- Keeps fingers out of a closing gap on a nozzle that is raised and lowered.
- Heights are from the top of the fixed guide block, which is 150 mm wide, 44 deep and 84 high.
- Moving collar above it: underside at 16 mm when down and 166 when up; 10 mm thick, with flat sides 156 mm apart. Each side has two M4 threads, 5 mm above the underside, 11 and 35 mm before the web. The guard travels with it.
- Behind the block stands a fixed upright web against its rear face, 160 mm wide and flat from 89 mm below the block's top to 173 above it. In front, the nozzle's tube is 13 mm away.
- No opening beside the moving parts may exceed 4 mm, at any height.
- Only a hand's push to bear, but little weight to spare.
- Rain and asphalt splashes. One a year.

The guard is a U of sheet that hangs from the collar and slides over the block; the web closes the fourth side. Inside it is 156 mm wide, so 3 mm stays free on each side. The front has the same gap, and the rear edges stop 3 mm before the web.

Height follows from the top of the stroke. The gap is then 166 mm, and 190 mm of sheet still overlaps the block by 24 mm. In front, 3 mm of gap and 2 mm of sheet leave 8 mm to the nozzle's tube.

Two ears rise 12 mm beside the collar, each with two 4.5 mm holes for M4 screws into its sides. Aluminium 5052 takes the tight 2 mm inside bends and keeps the moving weight low. The blank is laser-cut, bent twice and anodised.

The part in CadQuery (millimetres):

```python
"""Lift guard."""

import cadquery as cq

LOW = (True, True, False)
CLEAR = {3: 3.4, 4: 4.5, 5: 5.5, 6: 6.6, 8: 9, 10: 11, 12: 13}  # clearance holes; a hole at a thread's own size is tapped
BRACKET_V = 38
NOZZLE_OFFSET = 170
LIFT_BLOCK = (44, 150, 84)
LIFT_X = NOZZLE_OFFSET - BRACKET_V - LIFT_BLOCK[0] / 2
COLLAR_T = 10
APRON_T, APRON_H, APRON_GAP, APRON_EAR, APRON_SCREW_XS = 2, 190, 3, 12, (97, 121)  # the lift's guard; no finger enters its gaps to block and bracket
COLLAR_W, COLLAR_REACH = LIFT_BLOCK[1] + 2 * APRON_GAP, NOZZLE_OFFSET - BRACKET_V - APRON_GAP
APRON_X = LIFT_X - LIFT_BLOCK[0] / 2 - APRON_GAP - APRON_T


def trough(width, length, height, r):
    """A block standing on z = 0, its two long lower edges rounded."""
    return cq.Workplane("XY").box(width, length, height, centered=LOW).faces("<Z").edges("|Y").fillet(r)


APRON_HALF, APRON_DEEP = COLLAR_W / 2 + APRON_T, COLLAR_REACH - APRON_X


def make_lift_guard():
    """It hangs by two ears from the collar and slides over the lift block; with the bracket's web it shuts in the gap between them at every height. y is up from the middle of the sheet's height, which lies 79 below the block's top when the collar is down; z runs rearward from the front face."""
    ear_from = 3 * APRON_T
    inside = trough(COLLAR_W, APRON_H + 2, APRON_DEEP, APRON_T).translate((0, 0, APRON_T))
    guard = trough(2 * APRON_HALF, APRON_H, APRON_DEEP, 2 * APRON_T).cut(inside)
    for x in (-APRON_HALF, APRON_HALF - APRON_T):
        ear = (
            cq.Workplane("YZ", origin=(x, 0, 0))
            .center(APRON_H / 2, (APRON_DEEP + ear_from) / 2)
            .rect(2 * APRON_EAR, APRON_DEEP - ear_from)
            .extrude(APRON_T)
            .edges("|X")
            .fillet(3)
        )
        guard = guard.union(ear)
    screws = (
        cq.Workplane("YZ")
        .pushPoints([((APRON_H + COLLAR_T) / 2, x - APRON_X) for x in APRON_SCREW_XS])
        .circle(CLEAR[4] / 2)
        .extrude(APRON_HALF + 1, both=True)
    )
    return guard.cut(screws)


result = make_lift_guard()
```
